The belly of a moving simulator cabin is a ten-sided bowl, open at the rear. The eight equal sides of its lowest band need panels that tie the bottom ring to the ring above.

Heights count from the top of the bottom ring, radii from the cabin's vertical axis. The bottom ring's corners lie at radius 1,400 mm and height 0; the upper ring's at radius 1,600 mm and height 214 mm, its underside. Corners are 30° apart. Each panel's inner face spans four of these corners, and neighbouring panels meet along the slanting edges. Both rings are welded aluminium and stand 20 mm outside the corner lines.

If one panel alone had to carry a climber on the bottom ring, it would see 1,500 N downward. All mass here is accelerated, so it counts. Eight are needed a year, indoors.

The corners fix a trapezium that leans out by 42°. What remains open is how little metal can fill it.

I use 10 mm 5052-H32 plate, laser-cut and welded all round. The top edge is 828 mm, the bottom one 728 mm, and the slant height 279 mm. The bottom edge is trimmed by 9 mm, because the leaning plate's outer face would otherwise run into the ring below.

Seven triangular windows turn the panel into a girder. Its struts are 30 mm wide, its border is 35 mm, and the window corners have a 10 mm radius. The windows take out about half the plate, so it weighs roughly 3 kg instead of 5.8.

With 1,500 N on a single diagonal, the pull along it is about 2.3 kN. On 30 × 10 mm that is 8 MPa, so stiffness and welding set the thickness, not strength. Only the window edges are broken, as the outline disappears in the weld.

The model, in FreeCAD:

```python
"""Skirt facet, drawn flat: from a corner of the bottom ring, x runs along the bottom edge, y up the slope and z outward from the inner face.
The heights among the sizes count from a level 904 above the top of the bottom ring."""

import math
import FreeCAD as App
import Part
from FreeCAD import Vector

Z = Vector(0, 0, 1)


def polar(angle, radius, z=0):
    a = math.radians(angle)
    return Vector(radius * math.cos(a), radius * math.sin(a), z)


def pierce(p, q, origin, normal):
    """Where the line through p and q meets the plane."""
    return p + (q - p) * ((origin - p).dot(normal) / (q - p).dot(normal))


def inset(points, by):
    """An anticlockwise polygon with its edges moved inward, all alike or each by its own amount."""
    by = by if isinstance(by, list) else [by] * len(points)
    normals = [Z.cross(q - p).normalize() for p, q in zip(points, points[1:] + points[:1])]
    moved = []
    for k, p in enumerate(points):
        shift = normals[k - 1] * by[k - 1]
        moved.append(pierce(points[k - 1] + shift, p + shift, p + normals[k] * by[k], normals[k]))
    return moved


def facet(*corners):
    """A plate whose inner face spans the corners (anticlockwise from outside, the first edge level), trimmed to stay between their heights."""
    origin = corners[0]
    x_dir = (corners[1] - origin).normalize()
    z_dir = x_dir.cross(corners[2] - origin).normalize()
    y_dir = z_dir.cross(x_dir)
    lean = PLATE * math.tan(math.asin(z_dir.z))
    top = max(p.z for p in corners)
    trims = [max(lean if top - p.z < 1 else -lean, 0) * (abs(p.z - q.z) < 1) for p, q in zip(corners, corners[1:] + corners[:1])]
    return inset([Vector((p - origin).dot(x_dir), (p - origin).dot(y_dir), 0) for p in corners], trims)


EDGE_BREAK = 0.3  # cut, sawn and machined edges are dressed by hand, before bending, welding and coating
PLATE = 10
CHINE_R = 1600
CHINE_Z = -650
SOLE_Z = -904
CHINE_BOX_H = 40
SOLE_SCALE = 0.875
DECK_Z = CHINE_Z - CHINE_BOX_H
WEB, WEB_R = 30, 10  # lattice girders
CHINE = [polar(30 * k, CHINE_R, CHINE_Z) for k in range(2)]
HEM = [Vector(p.x, p.y, DECK_Z) for p in CHINE]
SOLE = [Vector(p.x * SOLE_SCALE, p.y * SOLE_SCALE, SOLE_Z) for p in CHINE]
SKIRT = facet(SOLE[0], SOLE[1], HEM[1], HEM[0])


def prism(corners, t, radius=0):
    """A polygon with rounded corners, extruded."""
    solid = Part.Face(Part.makePolygon(corners + corners[:1])).extrude(Vector(0, 0, t))
    if radius:
        solid = solid.makeFillet(radius, [e for e in solid.Edges if e.BoundBox.ZLength > t / 2])
    return solid


def break_edges(piece):
    """Chamfers the cut edges of the windows on both sides of the piece. The outline is a weld seam all round and stays as cut."""
    sides = [f for f in piece.Faces if f.BoundBox.ZLength < 0.01]
    wires = [w for f in sides for w in f.Wires if not w.isSame(f.OuterWire)]
    return piece.makeChamfer(EDGE_BREAK, [e for w in wires for e in w.Edges])


def plate(corners, t, windows, window_r):
    piece = prism(corners, t).cut([prism(window, t, window_r) for window in windows])
    return break_edges(piece.Solids[0])


def lattice(corners, bays):
    """The triangular windows of a Warren girder that fills a four-sided field (anticlockwise, from its lower left corner)."""
    a, b, c, d = inset(corners, WEB / 2 + 5)
    low = [a + (b - a) * (k / bays) for k in range(bays + 1)]
    high = [d, *(d + (c - d) * ((k + 0.5) / bays) for k in range(bays)), c]
    triangles = [[low[k], low[k + 1], high[k + 1]] for k in range(bays)] + [[low[k], high[k + 1], high[k]] for k in range(bays + 1)]
    return [inset(triangle, WEB / 2) for triangle in triangles]


result = plate(SKIRT, PLATE, lattice(SKIRT, 3), WEB_R)
Part.show(result)
```
